The setting knob of a pasta machine is open at the front, where its nut is fitted, and needs a bright cover that goes on last, by a push. The knob's recess is 41.1 mm across at the mouth, 40.8 mm at 6 mm depth, and narrows to 40.3 mm at 7 mm; it ends at 8 mm on a narrow ledge. Inside, the spindle's end and its nut and washer, up to 15 mm across, reach to 0.5 mm below the mouth. The cook pulls and turns the knob by its rim, so the cover bears only touches and knocks, but it must not rattle or drop off. Floury, damp hands touch it daily. Quantity: 50,000 a year.

Nothing may show at the front, so the cap has to hold by its own spring. A closed cup of 40.6 mm can't be squeezed into 40.3 mm: a strain of 0.3 / 40.6 would mean about 1,400 MPa. I cut the skirt away except for four prongs, 6 mm wide and 7.2 mm long, whose tips need to bend in by only 0.15 mm each.

The cap is 10.5 mm high: 8 mm reaches down to the ledge and 2.5 mm stands proud, so the face passes well over the spindle's end. The slits end 0.8 mm below the mouth and stay hidden.

It is blanked and drawn from 0.35 mm stainless 304, trimmed to its prongs and polished; it needs no plating that hands could wear off. The outer edge has a 2 mm radius, and a panel raised by 0.3 mm stiffens the thin face. The hold rests on friction alone, so it should be tested with knocks.

The part in FreeCAD (millimetres):

```python
"""Knob cap. Its prongs' tips stand on the knob's ledge at z = 0, and the recess's mouth is at z = 8."""

import math

import FreeCAD as App
import Part
from FreeCAD import Vector

CAP_D, CAP_T, CAP_PROUD, CAP_R, PANEL_D, PANEL_H = 40.6, 0.35, 2.5, 2, 33, 0.3
CAP_SEAT = 8
PRONG_L = 7.2
PRONG_W = 6
CAP_H = CAP_SEAT + CAP_PROUD


def cap_form(inset):
    r, panel, top = CAP_D / 2 - inset, PANEL_D / 2 - inset / 8, CAP_H - inset
    rounding = CAP_R - inset
    shoulder = top - PANEL_H
    start = Vector(r, 0, shoulder - rounding)
    end = Vector(r - rounding, 0, shoulder)
    reach = rounding * math.sqrt(0.5)
    middle = Vector(r - rounding + reach, 0, shoulder - rounding + reach)
    arc = Part.Arc(start, middle, end).toShape()
    lines = Part.makePolygon([
        end,
        Vector(panel + 4 * PANEL_H, 0, shoulder),
        Vector(panel, 0, top),
        Vector(0, 0, top),
        Vector(0, 0, 0),
        Vector(r, 0, 0),
        start,
    ])
    profile = Part.Face(Part.Wire([arc] + lines.Edges))
    return profile.revolve(Vector(0, 0, 0), Vector(0, 0, 1), 360)


# four prongs stay, whose tips the knob's seat springs inward
sides = (PRONG_W / 2, -PRONG_W / 2 - CAP_D / 2)
gaps = [
    Part.makeBox(CAP_D / 2, CAP_D / 2, PRONG_L, Vector(x, y, 0))
    for x in sides
    for y in sides
]

result = cap_form(0).cut(cap_form(CAP_T))
for gap in gaps:
    result = result.cut(gap)
Part.show(result)
```
